Two parallel shafts in a prosthetic hand, 18 mm apart, must turn at equal speed in opposite directions. The same gear goes on both.

- Bore: 7 mm, pressed on a knurled aluminium spigot 4 mm long.
- Torque: 0.29 N m in use, 0.45 N m in a stall, both ways, at about 20 rpm.
- Life: 100,000 grasps, without oil; the gears lie close to the wearer and should be quiet.
- The face must be solid from the bore to 7 mm radius, where a magnet is bonded.
- Outside diameter 21 mm at most.
- 12 a year, in two pairs a hand.

Running dry and quietly points to acetal. The weak place is then the tooth's root.

With module 0.5, two gears of 36 standard teeth would fit the 18 mm centres exactly. Using 35 teeth leaves room to shift the profile out by half a module. With a pressure angle of 25°, that makes each tooth about 1.2 mm thick at the foot of its flank.

In use, a tooth takes 0.29 / 0.00875 = 33 N. Even with all of it on one tooth's tip, the root bends with 6 x 33 x 1.05 / (4 x 1.2²) = 36 MPa. The stall gives about 56 MPa, near the limit of acetal, so life has to be tested.

The roots are rounded. The gear is 4 mm wide, as long as its spigot, and 19 mm across. The blank is a plain disc with a reamed bore and no lightening holes, so the magnet has a seat. It is turned and then hobbed.

The model, in CadQuery:

```python
"""Capstan gear."""

from math import acos, cos, degrees, pi, radians, sin, tan
import cadquery as cq

LEAD_IN = 0.3
MODULE = 0.5
GEAR_W = 4
GEAR_BORE = 7
ROOT_ROUND = 0.08
CAPSTAN_TEETH = 35
STOUT_TOOTH = (25, 0.5, 0.02)  # pressure angle, shift, backlash


def polar(r, angle):
    return r * cos(radians(angle)), r * sin(radians(angle))


def involute(teeth, form, radius):
    """Half a tooth's angle at this radius."""
    pressure_angle, shift, backlash = form
    pitch_r, pressure = MODULE * teeth / 2, radians(pressure_angle)
    roll = acos(min(pitch_r * cos(pressure) / radius, 1))
    thickness = MODULE * (pi / 2 + 2 * shift * tan(pressure)) - backlash
    return degrees(thickness / (2 * pitch_r) + tan(pressure) - pressure - tan(roll) + roll)


def tip_radius(teeth, form):
    _, shift, _ = form
    return MODULE * (teeth / 2 + 1 + shift)


teeth = CAPSTAN_TEETH
form = STOUT_TOOTH

tip_r = tip_radius(teeth, form)
root_r = tip_r - 2.25 * MODULE
radii = (root_r + ROOT_ROUND, tip_r - MODULE, tip_r)

wheel = cq.Workplane("XY").moveTo(*polar(radii[0], -involute(teeth, form, radii[0])))
for k in range(teeth):
    rising, falling, following = ([polar(r, 360 * n / teeth + side * involute(teeth, form, r)) for r in radii] for n, side in ((k, -1), (k, 1), (k + 1, -1)))
    wheel = (
        wheel.threePointArc(rising[1], rising[2])
        .lineTo(*falling[2])
        .threePointArc(falling[1], falling[0])
        .threePointArc(polar(root_r, 360 * (k + 0.5) / teeth), following[0])
    )

result = (
    wheel.close()
    .extrude(GEAR_W)
    .faces(">Z")
    .workplane(origin=(0, 0, GEAR_W))
    .cskHole(GEAR_BORE, GEAR_BORE + 2 * LEAD_IN, 90)
)
```
